This clamp holds a nut feed unit by its round stub and lets a fitter turn and slide the unit before locking it. The stub is 19.95 mm in diameter. Measure everything from its axis.

- A second clamp bears on a flat face 35 mm from the axis. It has a round seat of 22 mm, 3.5 mm deep, whose centre line meets the stub's axis squarely.
- An M12 bolt of class 12.9 comes through that seat, stands 19.5 mm past the face and is tightened to 100 N m. The two clamps swivel about it when it is eased.
- Along the stub there is room for 45 mm.

A 200 N push on the unit's far end, 285 mm away, tries to turn it by 57 N m about the stub or the bolt. It is set with hex keys, near weld spatter.

One block does both jobs: a 20 H8 bore for the stub, and a tapped back for the swivel bolt. It is 26 × 60 × 38 mm, milled from C45 flat bar, reamed, and slit last so that the bore stays round while it is cut.

The slit is 4 mm wide and closed by two M6 screws, 17 mm in front of the axis and 23 mm apart. At 10 N m each pulls 10/(0.2 × 0.006) = 8.3 kN. I estimate about 100 N m of grip, still to be tested. Only 3 mm of metal stands beside the bore, and it bends as the slit closes; that is why the block is C45 and not mild steel.

On the back, a pilot of 21.9 mm, 3 mm high, centres the other clamp and keeps the gripping faces far out from the bolt. The M12 thread runs through to the bore; the bolt's end stops 5.5 mm short of the stub. Black oxide finishes it.

The model, in CadQuery:

```python
"""Stub clamp."""

import cadquery as cq

LEAD_IN = 0.5
CLEARANCE = {3: 3.4, 4: 4.5, 5: 5.5, 6: 6.6, 8: 9, 12: 13}
STUB_CLAMP_W, STUB_CLAMP_H, STUB_CLAMP_LUG, STUB_CLAMP_BACK, STUB_BORE, SLIT = 26, 38, 25, 35, 20, 4
PINCH_SCREW = 6
STUB_PINCH_AT = -17
STUB_PINCH_PITCH = 23
SWIVEL_BOLT = 12
SWIVEL_PILOT_D = 21.9
SWIVEL_PILOT_L = 3

pinch_points = [(STUB_PINCH_AT, side * STUB_PINCH_PITCH / 2) for side in (-1, 1)]

clamp = (
    cq.Workplane("XY", origin=(0, -STUB_CLAMP_LUG, 0))
    .box(STUB_CLAMP_W, STUB_CLAMP_LUG + STUB_CLAMP_BACK, STUB_CLAMP_H, centered=(True, False, True))
    .faces(">Z")
    .workplane(origin=(0, 0, 0))
    .hole(STUB_BORE)
    .faces("|Z")
    .edges("%CIRCLE")
    .chamfer(LEAD_IN)
)

pilot = cq.Workplane("XZ", origin=(0, STUB_CLAMP_BACK, 0)).circle(SWIVEL_PILOT_D / 2).extrude(-SWIVEL_PILOT_L)
slit = cq.Workplane("XY", origin=(0, -STUB_CLAMP_LUG, 0)).box(
    SLIT, STUB_CLAMP_LUG, STUB_CLAMP_H, centered=(True, False, True)
)
clearance_holes = (
    cq.Workplane("YZ").pushPoints(pinch_points).circle(CLEARANCE[PINCH_SCREW] / 2).extrude(STUB_CLAMP_W / 2)
)
screw_holes = cq.Workplane("YZ").pushPoints(pinch_points).circle(PINCH_SCREW / 2).extrude(-STUB_CLAMP_W / 2)
swivel_hole = cq.Workplane("XZ").circle(SWIVEL_BOLT / 2).extrude(-(STUB_CLAMP_BACK + SWIVEL_PILOT_L))

result = clamp.union(pilot).cut(slit).cut(clearance_holes).cut(screw_holes).cut(swivel_hole)
```
